- Team-coloured cover for a 32 g toy quadcopter's electronics; users pull it off by hand.
- Datum: centre of the rotor square, on the ground; x to the tail, z up; mm.
- Tray rim, half plan: (-28.4, 3.5), (-13.7, 20.2), (8.5, 21.2), (20.1, 11.9); heights 11.8, 14.5, 16.8, 16.8.
- Six slots in the tray's 0.8 wall, 1.7 wide, upper edges at (-23.3, ±9.3, 13.6), (2.5, ±20.9, 17.6), (20.1, ±8.2, 15.7). The first four lie in loops up to 4.6 wide, 1.1 higher.
- Front arms, 4.7 wide, top at 14.8, cross the rim on the diagonals.
- Inside: antenna up to z 25.5 near x -10.
- Battery plug: x 22.3 to 29.3, top at 17.3; fingers must reach it.
- Forward infrared window at z 22, neck 4.94 across; receiver from x -20.5.
- Rotor discs, radius 22.5, at (±31.5, ±31.5), above z 24.7.
- Thumb load: 25 N down at x -7.
- 200,000 a year.

The part is a light coloured shell that must clip on and come off many times. I mould it in ABS, 0.9 mm thick, drawn upward, with one slide for the face and its 5 mm window hole.

A spine 18 mm wide rises to 30.4 and clears the antenna. Its arch also takes the thumb, and the inner corners between deck, skirt and face are rounded by 0.45. The 25 N load is still to be tested.

The skirt steps back round each loop, and behind each slot the wall runs down as a tongue with a barb. The barb stands out 0.5, and after 0.1 of play 0.4 is left to hold. Its back slopes, so a firm pull frees it.

The tail's underside lies at 18.4, which leaves 1.1 over the battery plug and its sides open to fingers. Notches let the front arms through. Four ribs a side and three tail rings complete the outside.

The part in FreeCAD (millimetres):

```python
"""Canopy."""

import math
import FreeCAD as App
import Part
from FreeCAD import Vector

DRAFT = 1
LEAN = math.tan(math.radians(DRAFT))
ROTORS = {"front left": (225, 129), "rear right": (45, 144), "front right": (135, 66), "rear left": (315, 45)}
FRONT = ("front left", "front right")
PLAN = [(-28.4, 3.5), (-13.7, 20.2), (8.5, 21.2), (20.1, 11.9)]
SEAM = [11.8, 14.5, 16.8, 16.8]
PLAN_Z = 14.5
TRAY_WALL = 0.8
ARM_W = 4.7
ARM_ROOT = (17.5, 27.3, 14.8)
LATCHES = [(0, 0.35, 4.2, 13.6), (1, 0.73, 4.6, 17.6), (3, 0.155, 3.2, 15.7)]
LOOP_SLOT = 1.7
LATCH_PLAY = 0.1
BARB, BARB_H, BARB_DROP = 0.5, 1.2, 0.3  # its back slopes by that drop, so that it takes up play and can be pulled off
CANOPY = [(-29.5, 23.6, 5.8, 2.1, 14.9, 13), (-24, 28, 7.4, 2.1, 17.5, 15.4), (-19.5, 29.8, 8.4, 2.2, 19.4, 17), (-14, 30.4, 9, 2.3, 21, 18.2),
          (-7, 30, 9.2, 2.4, 22.1, 20), (0, 29.1, 9, 2.4, 22.3, 20.6), (7, 27.9, 8.4, 2.5, 21.6, 19.7), (14, 26.7, 7.2, 2.5, 20.2, 18.1),
          (20, 25.7, 6, 2.6, 18.6, 16.6), (25, 24.9, 5.3, 2.8, 17.2, 15.4), (30, 24.2, 4.8, 3, 16.2, 14.6), (34, 23.6, 4.4, 3.2, 15.6, 14.1),
          (37.4, 23, 3.9, 3.2, 15.3, 13.8), (39.2, 21.1, 3.1, 3, 15.1, 13.6), (39.9, 17.2, 2.2, 2.6, 15, 13.5)]
CANOPY_WALL = 0.9
CANOPY_FILLET = CANOPY_WALL / 2  # inside, where deck, skirt, face and beak meet
TAIL_HALF, TAIL_STEP, TAIL_Z = 5.5, 22.6, 18.4
TAIL_RINGS = [(24.4, 25), (27, 24.6), (29.6, 24.25)]  # x, crown there
FACE_X, BEAK, HOOD = -24, [(-29.5, 13.4), (-24, 17.6)], 0.4
EYE_Z = 22
EYE_D = 5
EYE_RING_D = 7.2
PANEL_EDGE = [(-17, 22.5), (-16.3, 17.4), (-15, 12.6), (-13, 9), (-10.7, 6.3), (-7.5, 4.3), (-3, 3.5), (2, 3.4), (7, 3.7), (12, 4.5), (16.5, 5.6), (20, 7.2), (23, 9.5)]
PANEL_DEPTH, PANEL_BEVEL = 0.55, 1.2
RIBS = [((-5, 5.7, 26.3), (3.1, 5.6, 25.4)), ((-4.2, 6.9, 24.6), (3.2, 6.8, 23.8)), ((-3.5, 8.3, 22.8), (3, 8.2, 22.3)), ((-2.9, 9.9, 21.7), (2.6, 9.8, 21.5))]
RIB_D = 1.2


def both(half):
    """A closed outline from its half on +y."""
    return [*half, *((x, -y) for x, y in reversed(half))]


def polygon(points):
    return Part.Face(Part.makePolygon([*points, points[0]]))


def spline(points, parameters):
    curve = Part.BSplineCurve()
    curve.interpolate(Points=points, Parameters=[float(t) for t in parameters])
    return curve.toShape()


def slab(profile, half):
    """A side profile (x, z), that far to each side."""
    return polygon([Vector(x, -half, z) for x, z in profile]).extrude(Vector(0, 2 * half, 0))


def block(x0, x1, half, z0, z1, draft=0):
    """A block about y = 0, given at z0, that narrows toward z1."""
    less = math.tan(math.radians(draft)) * abs(z1 - z0)
    start, end = ([Vector(x0 + d, d - half, z), Vector(x1 - d, d - half, z), Vector(x1 - d, half - d, z), Vector(x0 + d, half - d, z)]
                  for d, z in ((0, z0), (less, z1)))
    sides = [[start[k - 1], start[k], end[k], end[k - 1]] for k in range(4)]
    return Part.Solid(Part.Shell([polygon(points) for points in (start, end, *sides)]))


def arm_places(names=ROTORS):
    return [App.Placement(Vector(0, 0, 0), App.Rotation(Vector(0, 0, 1), ROTORS[name][0])) for name in names]


def latch_places():
    """Each latch: its place on the edge with +x pointing out, its width and the height of its catch."""
    outline = both(PLAN)
    for edge, share, width, catch in LATCHES:
        (x0, y0), (x1, y1) = outline[edge:edge + 2]
        out = math.degrees(math.atan2(y1 - y0, x1 - x0)) + 90
        for side in (1, -1):
            at = Vector(x0 + share * (x1 - x0), side * (y0 + share * (y1 - y0)), 0)
            yield App.Placement(at, App.Rotation(Vector(0, 0, 1), side * out)), width, catch


def seam_line():
    return [(-60, SEAM[0]), *((x, z) for (x, _), z in zip(PLAN, SEAM))]


def even_rows(count=36):
    """The canopy's rows at even steps along its crown, each with the crown's slope there."""
    steps = [math.dist(a[:2], b[:2]) for a, b in zip(CANOPY, CANOPY[1:])]
    rates = [[(v - u) / h for u, v in zip(a, b)] for a, b, h in zip(CANOPY, CANOPY[1:], steps)]
    slopes = [rates[0], *([(p * hb + q * ha) / (ha + hb) for p, q in zip(a, b)] for a, b, ha, hb in zip(rates, rates[1:], steps, steps[1:])), rates[-1]]

    def row(s, k=0):
        while k < len(steps) - 1 and s > steps[k]:
            s, k = s - steps[k], k + 1
        t, h = s / steps[k], steps[k]
        return [(1 + 2 * t) * (1 - t) ** 2 * a + t * (1 - t) ** 2 * h * p + t * t * (3 - 2 * t) * b + t * t * (t - 1) * h * q
                for a, b, p, q in zip(CANOPY[k], CANOPY[k + 1], slopes[k], slopes[k + 1])]

    spots = [sum(steps) * i / (count - 1) for i in range(count)]
    return [(*row(s), math.atan2(row(s + 0.1)[1] - row(s)[1], row(s + 0.1)[0] - row(s)[0])) for s in spots]


def skin(depth, to=45):
    """All that lies under the canopy's top, or that far under it: spine, fillet and deck in one loft."""
    steps, wide, sections = [0, 2.5, 5, 7.5, 10, 12, 14.3, 18.3, 26], 24, []
    for x, crown, half, full, deck, edge, slope in (row for row in even_rows() if row[0] < to):
        side = [Vector(0, u * half, deck + (crown - deck) * (1 - u ** full)) for u in (0, 0.3, 0.56, 0.76, 0.92)] + [Vector(0, half + 0.8, deck + 0.25)]
        side += [Vector(0, y, deck - (deck - edge) * ((y - half) / (PLAN[2][1] - half)) ** 1.3) for y in (half + 3, half + 7, wide)]
        line = [Vector(0, -p.y, p.z) for p in side[:0:-1]] + side
        ways = [(line[min(i + 1, len(line) - 1)] - line[max(i - 1, 0)]).normalize() for i in range(len(line))]
        at, down = x + depth * math.sin(slope), depth * math.cos(slope)
        line = [Vector(at, p.y + way.z * down, p.z - way.y * down) for p, way in zip(line, ways)]
        line[0], line[-1] = Vector(at, -wide, line[0].z), Vector(at, wide, line[-1].z)
        top = spline(line, [-s for s in steps[:0:-1]] + steps)
        rest = Part.makePolygon([line[-1], Vector(at, wide, 8), Vector(at, -wide, 8), line[0]])
        sections.append(Part.Wire([top, *rest.Edges]))
    return Part.makeLoft(sections, True, False, False, 8)


def canopy_plan(inset):
    """The drafted skirt all round, less what lies before the face and over the beak."""
    (x0, z0), (x1, z1) = BEAK
    drop = inset * math.hypot(x1 - x0, z1 - z0) / (x1 - x0)
    up = Vector(0, 0, 1)
    outline = [Vector(x, y, 0) for x, y in both([*PLAN, (PLAN[-1][0], TAIL_HALF), (42, TAIL_HALF)])]
    outs = [up.cross(p - outline[k - 1]).normalize() for k, p in enumerate(outline)]
    grow = (PLAN_Z - 9) * LEAN - inset
    low, high, faces = [], [], []
    for p, a, b in zip(outline, outs, outs[1:] + outs[:1]):
        miter = (a + b) * (1 / (1 + a.dot(b)))
        foot = p + miter * grow
        hollow = a.cross(b).z > 0  # the draft rounds the corners between skirt and tail to cones
        for ring, z in ((low, 9.5), (high, 33)):
            at, less = foot + up * z, (z - 9) * LEAN
            if hollow:
                ring.append([at - a * less, at - (a + b).normalize() * less, at - b * less])
            else:
                ring.append([at - miter * less])
        if hollow:
            faces.append(Part.makeLine(low[-1][0], high[-1][0]).revolve(foot, up, 90))
    for k in range(len(low)):
        faces.append(polygon([low[k - 1][-1], low[k][0], high[k][0], high[k - 1][-1]]))
    for ring in (low, high):
        edges = []
        for k, corner in enumerate(ring):
            edges.append(Part.makeLine(ring[k - 1][-1], corner[0]))
            if len(corner) == 3:
                edges.append(Part.Arc(*corner).toShape())
        faces.append(Part.Face(Part.Wire(edges)))
    body = Part.Solid(Part.Shell(faces))
    hood = [(FACE_X + 0.08 + inset, EYE_Z + 0.6), (FACE_X - HOOD + inset, EYE_Z + 0.6)] if not inset else []
    return body.cut(slab([(x0, z0 - drop), (x1 + inset, z1 - drop + inset * (z1 - z0) / (x1 - x0)), *hood, (FACE_X + (0.3 + inset if inset else 0.3 - HOOD), 35), (x0, 35)], 15))


def panels(wall):
    """What the sunken side panels take off the cowl, or off the room under that wall: a bevel from a brow above the skin to a foot below it."""
    body = skin(0)
    top = max(body.Faces, key=lambda face: face.CenterOfMass.z)
    brow, foot = [], []
    for k, (x, y) in enumerate(PANEL_EDGE):
        inside = body.common(Part.makeLine(Vector(x, y, 0), Vector(x, y, 50)))
        at = max((vertex.Point for vertex in inside.Vertexes), key=lambda p: p.z)
        normal = top.normalAt(*top.Surface.parameter(at))
        along = Vector(*PANEL_EDGE[min(k + 1, len(PANEL_EDGE) - 1)], 0) - Vector(*PANEL_EDGE[max(k - 1, 0)], 0)
        across = normal.cross(along).normalize()
        brow.append(at - across * PANEL_BEVEL + normal * (PANEL_DEPTH / 2 - wall))
        foot.append(at + across * PANEL_BEVEL + normal * (-1.5 * PANEL_DEPTH - wall))
    outlines = []
    for edge in ([Vector(p.x, p.y, 12) for p in foot], foot, brow, [Vector(p.x, p.y, 34) for p in brow]):
        corner = Vector(25, 23.5, edge[-1].z)
        outlines.append(Part.Wire([spline(edge, range(len(edge))), Part.makeLine(edge[-1], corner), Part.makeLine(corner, edge[0])]))
    cutter = Part.makeLoft(outlines, True, True)
    cutter = cutter.fuse(cutter.mirror(Vector(0, 0, 0), Vector(0, 1, 0)))
    return cutter.cut(skin(PANEL_DEPTH + wall, to=30))


def eye():
    """The hole for the dome and the ring round it."""
    r, ring = EYE_D / 2, EYE_RING_D / 2
    profile = [(-1, 0), (1.2, 0), (1.2, r), (0, r), (0, r + 0.3), (0.35, ring - 0.4), (0.35, ring - 0.1), (-1, ring + 0.1)]
    return polygon([Vector(FACE_X + x, 0, EYE_Z + z) for x, z in profile]).revolve(Vector(0, 0, EYE_Z), Vector(1, 0, 0), 360)


def latch_recesses(wall=0):
    """The skirt steps back round each loop."""
    return [block(-TRAY_WALL - LATCH_PLAY - wall - (26 - catch) * LEAN, 2, width / 2 + 0.4 + wall, 26, 8, DRAFT).transformed(place.toMatrix())
            for place, width, catch in latch_places()]


def tongues():
    """The wall behind each loop runs on down to carry a barb."""
    face, back, out = -TRAY_WALL - LATCH_PLAY, -TRAY_WALL - LATCH_PLAY - CANOPY_WALL, []
    for place, width, catch in latch_places():
        foot = catch - BARB_H - 0.1
        body = slab([(face - 0.2, foot), (face, foot + 0.2), (face, catch), (face - 2 * LEAN, catch + 2), (back - 2 * LEAN, catch + 2), (back, catch), (back, foot)], width / 2 - 0.2)
        barb = slab([(face - 0.2, catch + 0.2), (face + BARB, catch - BARB_DROP), (face + BARB, catch - BARB_DROP - 0.1), (face - 0.2, foot)], LOOP_SLOT / 2 - 0.15)
        out.append(body.fuse(barb).removeSplitter().transformed(place.toMatrix()))
    return out


def arm_notches():
    return [block(20, 26, ARM_W / 2 + 0.15, 9, ARM_ROOT[2] + 0.15).transformed(place.toMatrix()) for place in arm_places(FRONT)]


def below_canopy():
    return slab([*seam_line(), (TAIL_STEP, SEAM[-1]), (TAIL_STEP + 0.1, TAIL_Z), (60, TAIL_Z), (60, -10), (-60, -10)], 60)


def canopy_outside():
    beads, r = [], RIB_D / 2
    for ends in RIBS:
        for side in (1, -1):
            a, b = (Vector(x, side * y, z) for x, y, z in ends)
            along, inward = (b - a).normalize(), Vector(0, -side, -1)
            across = (inward - along * inward.dot(along)).normalize()
            profile = Part.Wire([
                Part.Arc(a - along * r, a + (across - along).normalize() * r, a + across * r).toShape(),
                Part.makeLine(a + across * r, b + across * r),
                Part.Arc(b + across * r, b + (across + along).normalize() * r, b + along * r).toShape(),
                Part.makeLine(b + along * r, a - along * r),
            ])
            beads.append(Part.Face(profile).revolve(a, along, 360))
    for x, crown in TAIL_RINGS:
        beads.append(Part.makeTorus(2.7, 0.65, Vector(x, 0, crown - 2.97), Vector(-1, 0, 0), -180, 180))
    body = skin(0).common(canopy_plan(0)).cut(panels(0)).removeSplitter()
    return body.fuse(beads).removeSplitter().cut(latch_recesses()).removeSplitter()


def middle(edge):
    return edge.valueAt(edge.getParameterByLength(edge.Length / 2))


def sharp_edges(body):
    """The edges at which a body's faces fall away from each other by more than 35 degrees."""
    for edge in body.Edges:
        at = middle(edge)
        normals = [face.normalAt(*face.Surface.parameter(at)) for face in body.Faces if any(edge.isSame(other) for other in face.Edges)]
        if len(normals) != 2:
            continue
        a, b = normals
        if math.degrees(a.getAngle(b)) > 35 and not body.isInside(at + (a - b) * 0.03, 1e-6, False):
            yield edge


def canopy_room():
    room = skin(CANOPY_WALL).common(canopy_plan(CANOPY_WALL)).cut(panels(CANOPY_WALL)).removeSplitter()
    room = room.cut(latch_recesses(CANOPY_WALL)).removeSplitter()
    corners = [edge for edge in sharp_edges(room) if middle(edge).z > 10]
    before_rear_wall = [edge for edge in corners if PLAN[0][0] <= middle(edge).x <= PLAN[-1][0] - 3]
    rear_tongue_roots = []
    for place, _, catch in list(latch_places())[-2:]:
        root = Part.Vertex(place.multVec(Vector(-2, 0, catch + 2)))
        rear_tongue_roots.append(min(corners, key=lambda edge: edge.distToShape(root)[0]))
    return room.makeFillet(CANOPY_FILLET, [*before_rear_wall, *rear_tongue_roots])


def make_canopy():
    canopy = canopy_outside().cut(below_canopy()).removeSplitter()
    canopy = canopy.cut(canopy_room())
    canopy = canopy.cut([eye(), *arm_notches()])
    return canopy.fuse(tongues()).removeSplitter()


result = make_canopy()
Part.show(result)
```
